- Fills the seam between the front and rear shells of a facade robot on its right half, and cushions the robot where it is parked.
- Datum: the robot's middle and the underside of its frame.
- The frame is 60 deep. It runs flat below, round a 29 radius to a flank at 258, round another 29 radius, and over an arch of 667 radius centred 604 up, which stops 57 from the middle.
- The seam is 28 wide. The shells' outsides lie 3.3 off the frame at the flank, and 4.8 below and on top.
- Below, a steel ledge carries half the robot, 265 N, from 135 to 160 out. Beside it a mains connector, 25 across, hangs from the frame 118 out.
- At the top a swinging tube, 80 across, passes through the middle.
- Two handle feet, 22 high and 26 deep, stand on the flank at 605.5 and 745.5 up, and reach 7 into the seam from the front.
- Sun, rain, wash water. 50 a year.

Sun and water point to EPDM. A 6 mm sheet stands 2.7 mm proud of the shells at the flank and 1.2 mm below, so the strip and not their edges takes knocks. It is 28 mm wide, the full seam.

Underneath it starts 133 mm from the middle, so it covers the ledge and stays 2.5 mm clear of the mains connector. There 265 N on 28 × 24 mm makes 0.4 MPa, which rubber bears easily. At the top it ends 48 mm from the middle, 8 mm clear of the swinging tube. Its last 9 mm stand out past the frame, which 6 mm rubber does unaided.

The handle's feet get two cut-outs open to the front edge, 23 mm long and 7.5 mm deep. That gives 0.5 mm all round and leaves 20.5 mm of strip beside them.

A moulded profile would need a tool for 50 pieces a year. This one is cut flat, bent round the frame and glued to it. Cured sheet would spring back from a form, so the glue holds the bends; at the 29 radius the outside stretches by 9%, which EPDM bears.

The model, in CadQuery:

```python
"""Right seam strip. The origin lies on its outer face, in the middle of its width, 264 from the robot's middle and 675.5 above the frame's underside; x runs up, y inward, z to the front."""

import math
import cadquery as cq


def sin(degrees):
    return math.sin(math.radians(degrees))


def cos(degrees):
    return math.cos(math.radians(degrees))


SIDES = (-1, 1)  # left, right
HALF_W = 261
TOP_Z = 1430
BOTTOM_Z = 150
SEAM_Y, SEAM_W, SEAM_T = 120, 28, 6
WALL = 2.9
ARCH_R = 670
CORNER_R = 32
ARCH_Z = TOP_Z - ARCH_R
HANDLE_Z, HANDLE_PITCH, HANDLE_FOOT = 830, 140, 22
HANDLE_W = 26
HANDLE_Y = 100
HANDLE_BOLT_Z = [HANDLE_Z + s * HANDLE_PITCH / 2 for s in SIDES]
SHELL_PLAY = 0.1
END_PLAY = 1.5
BOW_FLAT = 8
INSET = WALL + SHELL_PLAY
FRAME_BOTTOM = BOTTOM_Z + INSET + END_PLAY
ARCH_ANGLE = math.degrees(math.asin((HALF_W - CORNER_R) / (ARCH_R - CORNER_R)))
SHOULDER_Z = ARCH_Z + (ARCH_R - CORNER_R) * cos(ARCH_ANGLE)  # where the sides run into the top corners
SEAM_TOP_END = 48
SEAM_BOTTOM_END = 133


def left(heading):
    return cq.Vector(-sin(heading), cos(heading))


def band(plane, moves, t):
    """The section of a bent sheet. It starts along +x, t thick to its left; a move is a length or (inside radius, angle to the left)."""
    spot, heading = cq.Vector(0, 0), 0
    outside, inside = [], []  # out along the one face, back along the other
    for move in moves:
        start = spot + left(heading) * t
        if isinstance(move, tuple):
            radius, angle = move
            centre = spot + left(heading) * (radius + t)
            middle = left(heading + angle / 2)
            heading += angle
            spot = centre - left(heading) * (radius + t)
            outside = [*outside, [centre - middle * (radius + t), spot]]
            inside = [[centre - middle * radius, start], *inside]
        else:
            spot = spot + cq.Vector(cos(heading), sin(heading)) * move
            outside = [*outside, [spot]]
            inside = [[start], *inside]

    section = cq.Workplane(plane).moveTo(0, 0)
    for leg in [*outside, [spot + left(heading) * t], *inside]:
        if len(leg) == 2:
            section = section.threePointArc(*leg)
        else:
            section = section.lineTo(leg[0].x, leg[0].y)
    return section.close()


def over_the_top(inset, t, end):
    """From a side round the corner and along the arch until end from the robot's middle, for a band whose outside lies inset under the shell's."""
    arch = ARCH_R - inset - t
    slope = ARCH_ANGLE - math.degrees(BOW_FLAT / arch)
    return [(CORNER_R - inset - t, 90 - slope), BOW_FLAT, (arch, slope - math.degrees(math.asin((end + BOW_FLAT) / arch))), BOW_FLAT]


side = 1

inset, low = INSET - SEAM_T, BOTTOM_Z + CORNER_R
moves = [HALF_W - CORNER_R - SEAM_BOTTOM_END, (CORNER_R - INSET, 90), SHOULDER_Z - low - 2 * END_PLAY, *over_the_top(inset, SEAM_T, SEAM_TOP_END)]
plane = cq.Plane(
    origin=(FRAME_BOTTOM - SEAM_T - HANDLE_Z, HALF_W - inset - SEAM_BOTTOM_END, 0),
    xDir=(0, -1, 0),
    normal=(0, 0, 1),
)
strip = band(plane, moves, SEAM_T).extrude(SEAM_W / 2, both=True)
feet = (
    cq.Workplane("XZ")
    .pushPoints([(z - HANDLE_Z, side * (SEAM_Y - HANDLE_Y)) for z in HANDLE_BOLT_Z])
    .rect(HANDLE_FOOT + 1, HANDLE_W + 1)
    .extrude(2 * SEAM_T, both=True)
    .edges("|Y")
    .fillet(1)
)

result = strip.cut(feet)
```
